The rear of a gimbal's motor cup needs a lid that also holds the circuit board and its plugs in place. Take the cup's rear rim as z = 0, with z pointing into the cup, and angles right-handed about z.

The cup is 20 mm outside and 18.4 mm inside. The board's rear face lies at z = 3.0. It rests on three bosses threaded M2, at radius 7.5 mm and 60, 180 and 300°, and has no other fastening.

Two cable plugs sit at radius 6 mm, at 0 and 120°. The wires on their backs reach 1.95 mm above the board. Vibration must not lift them.

At 0° a cable passage, 7 mm wide, runs out into the arm as far as radius 13.4. Round it is a recess 8.9 mm wide, to radius 14 and 0.75 mm deep. Close it flush with the arm.

Behind the cup there is 1 mm of room. It flies outdoors, in dry air. Quantity: 1,600 a year.

Three screws have to close the cup and clamp the board at once, so the cap must bear on the board and nowhere else. Three posts, 3.6 mm across, reach to z = 3.0 over the bosses. Rim and tab stay 0.15 mm clear of the cup and the recess floor, so the screw force goes through the posts.

Two lands, 4 mm wide, stop 2.0 mm above the board. That leaves 0.05 mm over the wires, so the plugs can't work loose.

A pilot of 18.3 mm enters the cup by 0.6 mm and centres the cap. The tab, 8.8 mm wide and ending at radius 13.9, covers the passage and lies flush with the arm.

Outside, the cap stands 0.7 mm behind the rim, within the 1 mm allowed. The M2 heads are countersunk and rise another 0.25 mm.

It is milled from 6061-T6: posts, lands, pilot and tab from one side, then the outer face.

The inner corners where the tab's sides meet the pilot are relieved. A 3 mm cutter alone would fill them by 0.22 mm, but the cup's corners leave only 0.06 mm, so the cap would jam before its posts reach the board. Each relief is cut with a 1.5 mm cutter centred on the corner, down to the pilot's foot at z = -0.15.

The model, in FreeCAD:

```python
"""Motor cap. Here the cup's rear rim lies at z = -9.7; z still points into the cup."""

import math
import FreeCAD as App
import Part
from FreeCAD import Vector

M16, M2, M25 = 1.6, 2, 2.5
CLEAR = {M16: 1.8, M2: 2.2, M25: 2.7}
SUNK_HEAD = {M16: 3.0, M2: 3.8}  # ISO 7046 M1.6 and DIN 7991 M2, 90 degrees
HEAD_LAND = {M16: 0.15, M2: 0.25}  # the M2 heads stand proud by their land
CUP_D = 20
EDGE = 0.2
LEAD = 0.3
FIXED_L = 9.7
CHAMBER_D = 18.4
BOARD_Z = -5.9
BOARD_T = 0.8
IN_ANGLE = 0
OUT_ANGLE = 120
PLUG_ROOM, LAND_W, LAND_R = 2, 4, (2.6, 7.4)  # what lies over a harness plug keeps it home
CAP_T, PILOT_T, CAP_PLAY = 0.7, 0.6, 0.1
CAP_GAP = 0.15  # under rim and tab, so that the posts clamp the board
CAP_SCREW_R, CAP_SCREW_ANGLES, BOSS_D = 7.5, (60, 180, 300), 4
TAB_W, TAB_END, TAB_R = 8.8, 13.9, 1.5
RELIEF_D = 1.5  # the cutter that clears the inner corners between tab and pilot
TOOL_R = 1.6  # rounds the corners of the lands


def polar(r, angle):
    return r * math.cos(math.radians(angle)), r * math.sin(math.radians(angle))


CAP_SCREWS = [polar(CAP_SCREW_R, a) for a in CAP_SCREW_ANGLES]


def sunk_hole(thread, depth, flush=False):
    """A countersunk clearance hole from z = 0 down."""
    land = HEAD_LAND[thread] * flush
    mouth = SUNK_HEAD[thread] + 2 * land
    down = Vector(0, 0, -1)
    head = Part.makeCone(mouth / 2, CLEAR[thread] / 2, (mouth - CLEAR[thread]) / 2, Vector(0, 0, 0), down)
    return head.fuse(Part.makeCylinder(CLEAR[thread] / 2, depth, Vector(0, 0, 0), down))


def strip(width, start, end, radius, z, height):
    """A rounded strip along X, from z up."""
    box = Part.makeBox(end - start, width, height, Vector(start, -width / 2, z))
    corners = [e for e in box.Edges if abs(e.CenterOfMass.z - z - height / 2) < 1e-4]
    return box.makeFillet(radius, corners)


pilot = (CHAMBER_D - CAP_PLAY) / 2
seat = -FIXED_L - CAP_GAP
top = PILOT_T - FIXED_L

cap = Part.makeCylinder(CUP_D / 2, CAP_T - CAP_GAP, Vector(0, 0, -FIXED_L - CAP_T))
cap = cap.makeChamfer(LEAD, [e for e in cap.Edges if e.CenterOfMass.z < -FIXED_L - CAP_T + 1e-4])

# the tab that is let into the arm, and the pilot
tab = strip(TAB_W, 0, TAB_END, TAB_R + CAP_PLAY, seat, CAP_GAP + PILOT_T)
tab = tab.makeChamfer(LEAD, [e for e in tab.Edges if e.CenterOfMass.z > top - 1e-4])
cap = cap.multiFuse([tab, Part.makeCylinder(pilot, CAP_GAP + PILOT_T, Vector(0, 0, seat))]).removeSplitter()
gap = Part.makeCylinder(TAB_END + TAB_W, CAP_GAP, Vector(0, 0, seat))
gap = gap.cut(Part.makeCylinder(CUP_D / 2, CAP_GAP, Vector(0, 0, seat)))
cap = cap.cut(gap).removeSplitter()

# a relief on each inner corner between tab and pilot, where the cup's corners come close
for side in (-1, 1):
    corner = Vector((pilot ** 2 - (TAB_W / 2) ** 2) ** 0.5, side * TAB_W / 2, seat)
    cap = cap.cut(Part.makeCylinder(RELIEF_D / 2, CAP_GAP + PILOT_T, corner))

# two lands keep the harness plugs home, and three posts hold the board down
post_h = FIXED_L - PILOT_T + BOARD_Z - BOARD_T
land = strip(LAND_W, *LAND_R, TOOL_R, top, post_h - PLUG_ROOM)
lands = [land.rotated(Vector(0, 0, 0), Vector(0, 0, 1), a) for a in (IN_ANGLE, OUT_ANGLE)]
chamber = Part.makeCylinder(pilot, post_h, Vector(0, 0, top))
posts = [Part.makeCylinder(BOSS_D / 2 - EDGE, post_h, Vector(x, y, top)).common(chamber) for x, y in CAP_SCREWS]
cap = cap.multiFuse(lands + posts).removeSplitter()

for x, y in CAP_SCREWS:
    hole = sunk_hole(M2, FIXED_L)
    hole.Placement = App.Placement(Vector(x, y, -FIXED_L - CAP_T), App.Rotation(Vector(1, 0, 0), 180))
    cap = cap.cut(hole)

result = cap.removeSplitter()
Part.show(result)
```
